The operator's push buttons sit in a box on a cart's 28 mm rear cross pipe, and this piece is the box's floor. Take the middle of its underside as datum, y along the pipe. The pipe touches the underside along x = 15 mm; two clips hook round the pipe from below, each needing an M5 screw at x = −10, y = ±45, and an M5 bolt passes down through the pipe at y = 0 to stop the box rolling. A cover, 69 × 147 mm inside, drops over it and takes M4 screws from outside through its long sides, at y = ±55 and 13 mm up. A slap of 100 N lands at x = −6. One goes on each of 100 carts a year.

The cover's screws come in from the sides, so the floor needs two upright walls to receive them. That makes a plain channel: 2 mm DC01, laser cut, folded twice and powder coated.

It is 68.2 mm wide and 146 long, which leaves the cover 0.4 mm at each side and 0.5 at each end for fold error and paint. The walls are 22 mm high. Each has two 5.4 mm holes for self-clinching M4 nuts, because nobody can hold a loose nut inside a closed box.

The floor has three 5.5 mm holes: two for the clips and one, over the pipe's centre, for the bolt.

The cover hands the slap to the two walls. The one farther from the pipe gets 100 × 40 / 68 = 59 N, 49 mm from the pipe: 2.9 N m across a 146 mm wide sheet. Less the bolt's hole, that is 94 mm³ and about 31 MPa.

That is only the mean. The slap acts 21 mm from the pipe, and the bolt is what stops the box rolling, so 2.1 N m gathers round its 8.5 mm head. With the head as a stiff disc on the 2 mm sheet, that makes 3 × 2100 / (π × 4.25 × 2²), about 120 MPa, and near 140 with the rest of the bending. DC01 can yield at 140, so there is no reserve: the bolt needs a large M5 washer, 15 mm across, under its head.

The part in FreeCAD (millimetres):

```python
"""Switch base. Origin: the middle of its underside."""

import FreeCAD as App
import Part
from FreeCAD import Vector

STRAP_T = 2
SADDLE_HOLE = 25
FOLD_PLAY = 0.4  # a side, where one folded and coated piece goes over another
COVER_T = 1.5
SWITCH_BOX = (72, 150, 56)
X_SWITCH_BOX = -15
SWITCH_CLIPS = 90
SWITCH_COVER_SCREWS = 110
CLEARANCE = {3: 3.4, 4: 4.5, 5: 5.5, 6: 6.6, 8: 9}  # ISO 273, medium
CLINCH = {3: 4.2, 4: 5.4, 5: 6.4}  # holes for self-clinching nuts


def trough(half_width, half_length, z, height, r):
    """Block standing on z, with its two long bottom edges rounded."""
    box = Part.makeBox(2 * half_width, 2 * half_length, height, Vector(-half_width, -half_length, z))
    edges = [e for e in box.Edges
             if abs(e.CenterOfMass.z - z) < 1e-6 and abs(e.CenterOfMass.y) < 1e-6]
    return box.makeFillet(r, edges)


SWITCH_BASE_HALF = SWITCH_BOX[0] / 2 - COVER_T - FOLD_PLAY

h, half = 22, SWITCH_BOX[1] / 2 - COVER_T - 0.5

# bends of one thickness inside
outside = trough(SWITCH_BASE_HALF, half, 0, h, 2 * STRAP_T)
inside = trough(SWITCH_BASE_HALF - STRAP_T, half, STRAP_T, h, STRAP_T)
base = outside.cut(inside)

holes = []
for x, y in [(-X_SWITCH_BOX - SADDLE_HOLE, -SWITCH_CLIPS / 2),
             (-X_SWITCH_BOX - SADDLE_HOLE, SWITCH_CLIPS / 2),
             (-X_SWITCH_BOX, 0)]:
    holes.append(Part.makeCylinder(CLEARANCE[5] / 2, 3 * STRAP_T, Vector(x, y, -STRAP_T)))
for y in (-SWITCH_COVER_SCREWS / 2, SWITCH_COVER_SCREWS / 2):
    holes.append(Part.makeCylinder(CLINCH[4] / 2, SWITCH_BOX[0], Vector(-SWITCH_BOX[0] / 2, y, 13), Vector(1, 0, 0)))

result = base.cut(holes)
Part.show(result)
```
